Compressed air at up to 6 bar must create suction, or a blast, in a robot's picking lance; this body forms the air rooms round two screwed-in nozzles. Its axis is the datum, with heights from the middle. Two clamps, each 18 mm high with a 40 mm seat, grip it at 41.5 to 59.5 mm above and below. The nozzles enter from both ends on M32 × 1.5 threads. From its shoulder each nozzle reaches 56.5 mm in; it is 25 mm thick, and over the last 3.5 mm tapers to 21.5. Both hoses need G1/4 ports on the same side. The bracket leaves 26.5 mm of radius, and dirt passes through the middle. We build 400 a year.

Everything here is round and must be concentric, because suction depends on an even ring slit. So the body is turned from 6061 bar, 52 mm in diameter and 125 mm long, and anodised against wet dust.

In the middle is a 20 mm throat with a cone at each end. With the shoulders on the end faces, each nozzle tip stops 6 mm from the middle, where the cone is 22 mm wide: the gap along the radius is (22 − 21.5) / 2 = 0.25 mm. Cone and nozzle tip both slope at 26.6° to the axis, so the slit, measured square to them, is 0.25 × cos 26.6° = 0.22 mm. Behind it, a 30.5 mm bore round the 25 mm nozzle is the air room.

The 40 mm necks are 18.2 mm long, between wider shoulders, so the lance cannot slip out of its clamps. Under the thread the neck's wall is 4 mm, and 0.6 MPa stresses it to 0.6 × 16 / 4 = 2.4 MPa. The ports sit at +27 and −12 mm, one for each air room, on milled flats that seal the fittings.

CAD program (CadQuery, mm):

```python
"""Ejector body."""

import cadquery as cq

BRACKET_H = 119
JAW_H = 18
NECK_D = 40
EJECTOR_D = 52
EJECTOR_HALF = BRACKET_H / 2 + 3
THROAT_D = 20
THROAT_HALF = 10
NOZZLE_M = 32
FINE = 1.5
PORTS = [(0, 27), (0, -12)]
PORT_Y = 24
G14 = 13.16
EJECTOR_END = [(EJECTOR_D, EJECTOR_HALF - 5.6 - JAW_H), (EJECTOR_D - 5, EJECTOR_HALF - 3.1 - JAW_H), (NECK_D, EJECTOR_HALF - 3.1 - JAW_H), (NECK_D, EJECTOR_HALF - 2.9),
               (EJECTOR_D, EJECTOR_HALF - 2.9), (EJECTOR_D, EJECTOR_HALF - 0.5),
               (EJECTOR_D - 1, EJECTOR_HALF), (NOZZLE_M, EJECTOR_HALF), (NOZZLE_M, EJECTOR_HALF - 15), (NOZZLE_M - FINE, EJECTOR_HALF - 15),
               (NOZZLE_M - FINE, THROAT_HALF), (THROAT_D + 6, THROAT_HALF), (THROAT_D, THROAT_HALF - 6)]
EJECTOR = EJECTOR_END + [(d, -z) for d, z in EJECTOR_END[::-1]]

# a body of revolution about z from (diameter, z) corners
piece = (
    cq.Workplane("XZ")
    .polyline([(d / 2, z) for d, z in EJECTOR])
    .close()
    .revolve(360, (0, 0, 0), (0, 1, 0))
)

result = (
    piece.copyWorkplane(cq.Workplane("XZ", origin=(0, PORT_Y, 0)))
    # port faces
    .pushPoints(PORTS)
    .circle(19 / 2)
    .cutBlind(-2.5)
    # G1/4 ports
    .pushPoints(PORTS)
    .circle(G14 / 2)
    .cutBlind(10.5)
)
```
